In a patrol robot's camera head, this upright holds one tilt bearing (flanged, 16 mm outside, 5 mm wide) and the tilt motor, and has to stay in line with a second bearing on the opposite upright. Measured down from the tilt axis, it stands against the side of a base 44 mm deep whose underside is at 140.5 mm, with two M4 threads 24 mm apart and two 3 mm dowels 37 mm apart, all at 135.5 mm; the motor has the NEMA 17 face (22 mm pilot, M3 on 31 mm) and drives a belt that needs 98.1 mm between centres and some adjustment. A 6 mm stop pin sits 15 mm ahead of the axis, 7.5 degrees above level, M3 screws for a cover enter both edges at 64 mm, the head weighs up to 2.3 kg with 1.5 N m of tilt torque, and two are needed a year.

Bearing alignment is the real demand, so I mill the arm from 6 mm 6061 plate and cut the bearing seat and both dowel holes in one set-up. The seat is 15.985 mm, a light press, with a 0.4 mm lead-in at each mouth.

The front dowel has a round 3 mm hole. The rear one has a slot 3.6 mm long, so it fixes the angle without fighting the distance between the two dowels. The M4 screws pass through 4.5 mm holes and only clamp.

The plate is 44 mm wide like its base, and rounded about the tilt axis. The motor's pilot and its four screws sit in upright slots with 3 mm of travel, which tensions the belt without an idler. The 6 mm thickness also leaves room for the M3 threads in the edges, 6 mm deep.

CAD program (CadQuery, mm):

```python
"""Drive arm. The motor slides in its slots to tension the belt."""

import math
import cadquery as cq


def sin(degrees):
    return math.sin(math.radians(degrees))


def cos(degrees):
    return math.cos(math.radians(degrees))


def tan(degrees):
    return math.tan(math.radians(degrees))


SIDES = (1, -1)  # the two signs of a symmetrical pair; along x the rear comes first, then the front
CLEAR = {3: 3.4, 4: 4.5, 5: 5.5, 6: 6.6, 8: 9}  # clearance holes, ISO 273
SEAT_TIGHT, LEAD_IN = 0.015, 0.4  # N7 seats of pressed-in bearings, and the chamfer at the mouth of a milled seat
TILT_Z = 1412
STEPPER_PITCH = 31
STEPPER_PILOT = 22
TENSION_SLOT = 3
TILT_CENTRES = 98.1
YOKE_Z = 1271.5
YOKE_BASE_T = 10
YOKE_HD = 22
YOKE_T = 6
YOKE_SCREW_Y = 12
ARM_PIN_D = 3
ARM_PIN_Y = 18.5
ARM_PIN_SLOT = (3.6, 3.02)  # the rear dowel stands in a slot, which takes up the scatter of their distance
NECK_SCREW_Z = 1348
TILT_BEARING = (8, 16, 5)
TILT_RANGE = (-30, 45)
TILT_PIN_D = 6
TILT_PIN_R = 15
TILT_PIN_AT = (-TILT_PIN_R * cos(sum(TILT_RANGE) / 2), TILT_PIN_R * sin(sum(TILT_RANGE) / 2))


def tapped(d, start, depth):
    """A blind tapped hole along +x; its core runs on past the thread and ends in the drill's point."""
    pitch = {3: 0.5, 4: 0.7, 5: 0.8, 6: 1}[d]
    core, run_on = (d - pitch) / 2, depth + 2.5 * pitch
    section = [(0, 0), (0, d / 2), (depth, d / 2), (depth, core), (run_on, core), (run_on + core / tan(59), 0)]
    return cq.Workplane("XY", origin=start).polyline(section).close().revolve(360, (0, 0, 0), (1, 0, 0))


YOKE_ARM_L = TILT_Z - YOKE_Z
REAR_PIN, FRONT_PIN = [(s * ARM_PIN_Y, YOKE_BASE_T / 2 - YOKE_ARM_L) for s in SIDES]
NECK_TAP, TILT_SEAT_D = 6, TILT_BEARING[1] - SEAT_TIGHT


def yoke_arm():
    """Lies in XY with the tilt axis at the origin: x is rearward, y is up."""
    neck_hole = tapped(3, (-YOKE_HD, NECK_SCREW_Z - TILT_Z, YOKE_T / 2), NECK_TAP)
    return (
        cq.Workplane("XY")
        .moveTo(-YOKE_HD, 0)
        .lineTo(-YOKE_HD, -YOKE_ARM_L)
        .lineTo(YOKE_HD, -YOKE_ARM_L)
        .lineTo(YOKE_HD, 0)
        .threePointArc((0, YOKE_HD), (-YOKE_HD, 0))
        .close()
        .extrude(YOKE_T)
        # bearing seat, with a lead-in at each mouth
        .pushPoints([(0, 0)])
        .circle(TILT_SEAT_D / 2)
        .cutThruAll()
        .edges("%CIRCLE")
        .edges(cq.selectors.RadiusNthSelector(0))
        .chamfer(LEAD_IN)
        # screws and dowels
        .pushPoints([(s * YOKE_SCREW_Y, YOKE_BASE_T / 2 - YOKE_ARM_L) for s in SIDES])
        .circle(CLEAR[4] / 2)
        .cutThruAll()
        .pushPoints([FRONT_PIN])
        .circle(ARM_PIN_D / 2)
        .cutThruAll()
        .pushPoints([REAR_PIN])
        .slot2D(*ARM_PIN_SLOT)
        .cutThruAll()
        .pushPoints([TILT_PIN_AT])
        .circle(TILT_PIN_D / 2)
        .cutThruAll()
        .cut(neck_hole)
        .cut(neck_hole.mirror("YZ"))
    )


pilot_d = STEPPER_PILOT + 0.5

result = (
    yoke_arm()
    .pushPoints([(0, -TILT_CENTRES)])
    .slot2D(TENSION_SLOT + pilot_d, pilot_d, 90)
    .cutThruAll()
    .center(0, -TILT_CENTRES)
    .rarray(STEPPER_PITCH, STEPPER_PITCH, 2, 2)
    .slot2D(TENSION_SLOT + CLEAR[3], CLEAR[3], 90)
    .cutThruAll()
)
```
